- One wall for each side of a bench instrument's chassis. It ties floor pan, bay floor, roof and a cross tube together; all are 2 mm steel and end on its inner face.
- Datum: the pan's lower front corner; (back, up) in mm. Pan: 474 deep. Bay floor: top at 211, from 0 to 140 back. Tube: 235 to 275 back, 512 to 532 up. Roof: top at 534, from 138 back to the rear; beside the wall it is cut away for the door's levers as far as 233.
- Ahead of 138 the wall also closes the process bay, up to 586. The door's inner face there runs from (-22, 211) to (54, 586).
- Outer cover: 4.2 screws at (58, 66), (428, 66), (428, 486), (268, 486).
- Door switch: M4 at (100, 264) and (70.5, 281). Bag hook, left only: M4 at (88, 530).
- Gas-spring post: 10 mm spigot at (205, 281); 230 N at most, 15 mm inside the wall.
- 100 mL spilt on the bay floor must stay there.
- 600 a year.

Pan, bay floor, roof and tube all end on the wall's inner face, so the wall can be a flat sheet without flanges. I cut it by laser from 2 mm DC01, the thickness of the sheets that are welded to it. A continuous weld along the bay floor holds the spill; the other seams need only stitches. Powder coating follows the welding.

With no bends and only through holes, one part serves left and right. The price is one unused hook hole in the right wall.

The front edge slopes from (0, 211) to (76, 586), parallel to the door and about 22 mm behind its skin. Behind the deck the wall drops to 534, flush with the roof.

The holes for switch and hook are 5.4 mm and take pressed-in M4 nuts, because 2 mm of sheet would give an M4 thread under three turns. The cover's holes are 5.5 mm for 4.2 screws, so the cover can shift 0.65 mm each way to set its seams. The post's hole is 10.2 mm and locates the spigot for welding.

CAD program (CadQuery, mm):

```python
"""Side plate. The datum, the pan's lower front corner, is at y = -208, z = 74; y runs back and z up."""

from math import radians, tan
import cadquery as cq

SEAM = 285
FRONT_Y, FRONT_LEAN = -236, 11.5
T = 2
PAN_Z = 74
ROOF_Z = 606
PAN_FRONT = -208
PAN_REAR = 266
DECK_Y, DECK_T, DECK_Z = -75, 5, (288, 660)
HINGE = (17, 685)
STRUT_FOOT = (-20, -330)
LOCK_MOUTH = (-166, 372)
HOOK = (-120, 604)
CLINCH = 5.4
LOCK = cq.Plane(
    origin=(0, *LOCK_MOUTH),
    xDir=(0, LOCK_MOUTH[1] - HINGE[1], HINGE[0] - LOCK_MOUTH[0]),
    normal=(1, 0, 0),
)  # at the door switch; its x is the way in which the opening door draws out the switch's key

SIDE_HOLES = [(-150, 140), (220, 140), (220, 560), (60, 560)]
LOCK_HOLES = [(-67, 0), (-33, 0)]


def front_y(z):
    """The y of the door's outer face at height z."""
    return FRONT_Y + (z - SEAM) * tan(radians(FRONT_LEAN))


def corner(y, z):
    return cq.selectors.NearestToPointSelector((T / 2, y, z))


top_front = front_y(DECK_Z[1]) + 28
top_rear = DECK_Y + DECK_T

result = (
    cq.Workplane("YZ")
    .polyline([
        (PAN_FRONT, PAN_Z),
        (PAN_REAR, PAN_Z),
        (PAN_REAR, ROOF_Z + T),
        (top_rear, ROOF_Z + T),
        (top_rear, DECK_Z[1]),
        (top_front, DECK_Z[1]),
        (PAN_FRONT, SEAM),
    ])
    .close()
    .extrude(T)
    .edges("|X").edges(corner(top_rear, ROOF_Z + T)).fillet(5)
    .edges("|X").edges(corner(top_rear, DECK_Z[1])).fillet(3)
    .edges("|X").edges(corner(top_front, DECK_Z[1])).fillet(10)
)

side_holes = cq.Workplane("YZ").pushPoints(SIDE_HOLES).circle(5.5 / 2).extrude(T)
lock_holes = cq.Workplane(LOCK).pushPoints(LOCK_HOLES).circle(CLINCH / 2).extrude(T)
hook_hole = cq.Workplane("YZ").center(*HOOK).circle(CLINCH / 2).extrude(T)
strut_hole = (
    cq.Workplane("YZ")
    .center(HINGE[0] + STRUT_FOOT[0], HINGE[1] + STRUT_FOOT[1])
    .circle(10.2 / 2)
    .extrude(T)
)

result = result.cut(side_holes).cut(lock_holes).cut(hook_hole).cut(strut_hole)
```
